For the nose camera of a small quadcopter, 100,000 a year, a front trim is wanted that closes the camera's barrel and holds a clear window and a bright ring. The barrel is 15.6 mm across and ends in a flat shoulder, the datum here, from which a 14.4 mm spigot stands 1.0 mm forward; the lens, 7 mm across, comes through its middle and ends at 1.9 mm. The window is a disc 8.4 mm across and 0.5 mm thick that must clear the lens, the ring is 14.2 mm outside, 0.6 mm wide and 0.3 mm thick, both should lie protected when the nose touches a wall, and the whole tilts through a slot 22.6 mm wide.

Everything is round and faces forward, so this is a plain ring in black ABS, moulded along the lens's axis. Black keeps stray light off the lens.

It slips over the spigot with a 14.6 mm bore and is glued there. Outside it is 17.2 mm, which covers the barrel's edge and passes through the slot with 2.7 mm a side.

The window rests on a ledge 2.2 mm from the shoulder, 0.3 mm clear of the lens. The ledge is 0.7 mm wide, between a 7.2 mm hole for the lens and an 8.6 mm recess for the disc. The disc ends flush with the face at 2.7 mm.

The bright ring lies on that face, inside the outer rim. The rim runs on to 3.5 mm, so it stands 0.5 mm ahead of the ring and 0.8 mm ahead of the window, and takes the touch of a flat wall. Its inner edge opens outward, away from the view.

The model, in CadQuery:

```python
"""Lens bezel. Built along z, its face toward -z. z = 0 is at the camera's tilt axis; the barrel's shoulder, the datum, lies at z = -10.2."""

import cadquery as cq

BARREL_Y = -10.2
SPIGOT_D = 14.4
SPIGOT_Y = -11.2
BEZEL_D, BEZEL_Y, FACE_Y, GLASS_Y, RING_D, GLASS_D, LENS_D = 17.2, -13.7, -12.9, -12.4, 14.2, 8.4, 7

r = BEZEL_D / 2
bezel = (
    cq.Workplane("XZ")
    .polyline([
        (SPIGOT_D / 2 + 0.1, BARREL_Y),
        (r, BARREL_Y),
        (r - 0.05, BEZEL_Y + 0.5),
        (r - 0.45, BEZEL_Y),
        (RING_D / 2 + 0.35, BEZEL_Y),
        (RING_D / 2 + 0.1, FACE_Y - 0.4),
        (RING_D / 2 + 0.1, FACE_Y),
        (GLASS_D / 2 + 0.1, FACE_Y),
        (GLASS_D / 2 + 0.1, GLASS_Y),
        (LENS_D / 2 + 0.1, GLASS_Y),
        (LENS_D / 2 + 0.1, SPIGOT_Y),
        (SPIGOT_D / 2 + 0.1, SPIGOT_Y),
    ])
    .close()
    .revolve(360, (0, 0, 0), (0, 1, 0))
)

result = bezel
```
